A small arm hinges on a fixed fork, and this shaft is the hinge pin. Measure y along the hinge from the fork's middle. Two plain bushes of 4 mm bore sit in the fork, from 8 to 12 mm on each side. The arm embraces the fork, with 4 mm bores from y = −20.4 to −13 and from 13 to 25, and has an M3 thread from −20.4 to −28.4. A steel hub 15.9 mm long, bored 4 mm, sits between the bushes and must be centred by the pin. Its gear loads the middle with up to 135 N; another part carries the torque, and pushes hub and arm apart sideways with up to 119 N. The pin must turn with the arm, go in from the +y side once everything is in place, and come out for service. It must not stand out of the arm. Twelve are needed a year, for wiped medical equipment.

Everything threads onto this pin last, so it is one plain diameter with its fixing at the far end. An M3 stud, 6 mm long, screws into the arm until the shoulder seats at y = −20.4, and the pin then turns with the arm. Removable thread locker on the stud keeps it so, for the bushes' friction drags on the pin both ways and would work it loose. A relief of 2.3 mm behind the thread lets the shoulder seat fully. The other end stops at y = 24, 1 mm inside the arm, and has a 1 mm screwdriver slot.

The running diameter is 3.96 mm, ground centreless after turning, so it slides through five bores and runs freely in the bushes. Stainless 303 turns well and bears alcohol wipes; chlorine disinfectants pit it, so keep them off.

The stiff hub presses near its ends, 2 mm from the bushes' middles and 5 mm from the arm's bores. Even with all 119 N on one side, the pin sees (67 × 2 + 119 × 5)/6.1 mm³ = 120 MPa.

CAD program (FreeCAD, mm):

```python
"""Pivot shaft. Axis z, measured as the arm's y. It carries no torque, and is screwed in to its shoulder."""

import FreeCAD as App
import Part
from FreeCAD import Vector

LONG_INSERT = 8  # length of the arm's brass M3 insert; the shoulder seats on its end
LEAD_IN = 0.3
BARREL_Y = (-30.4, 25)
SHAFT_D = 3.96
SHAFT_END = 24
SHAFT_SLOT = (1, 1.2)
SHAFT_STUD, STUD_RELIEF = 6, (2.3, 1.5)  # M3 on its near end
MAGNET_T = 2
SHAFT_Y = (BARREL_Y[0] + MAGNET_T + LONG_INSERT, SHAFT_END)


def shaft_outline():
    """Radius and height of the pivot shaft, from the stud's tip to the slotted end."""
    (near, far), r, (relief, width) = SHAFT_Y, SHAFT_D / 2, STUD_RELIEF
    return [(1.5 - LEAD_IN, near - SHAFT_STUD), (1.5, near - SHAFT_STUD + LEAD_IN), (1.5, near - width), (relief / 2, near - width), (relief / 2, near),
            (r - LEAD_IN, near), (r, near + LEAD_IN), (r, far - LEAD_IN), (r - LEAD_IN, far)]


outline = [(0, SHAFT_END), (0, SHAFT_Y[0] - SHAFT_STUD), *shaft_outline(), (0, SHAFT_END)]
profile = Part.Face(Part.makePolygon([Vector(x, 0, z) for x, z in outline]))
shaft = profile.revolve(Vector(0, 0, 0), Vector(0, 0, 1), 360)

slot_width, slot_depth = SHAFT_SLOT
slot = Part.makeBox(2 * SHAFT_D, slot_width, slot_depth, Vector(-SHAFT_D, -slot_width / 2, SHAFT_END - slot_depth))
shaft = shaft.cut(slot)

result = shaft
Part.show(result)
```
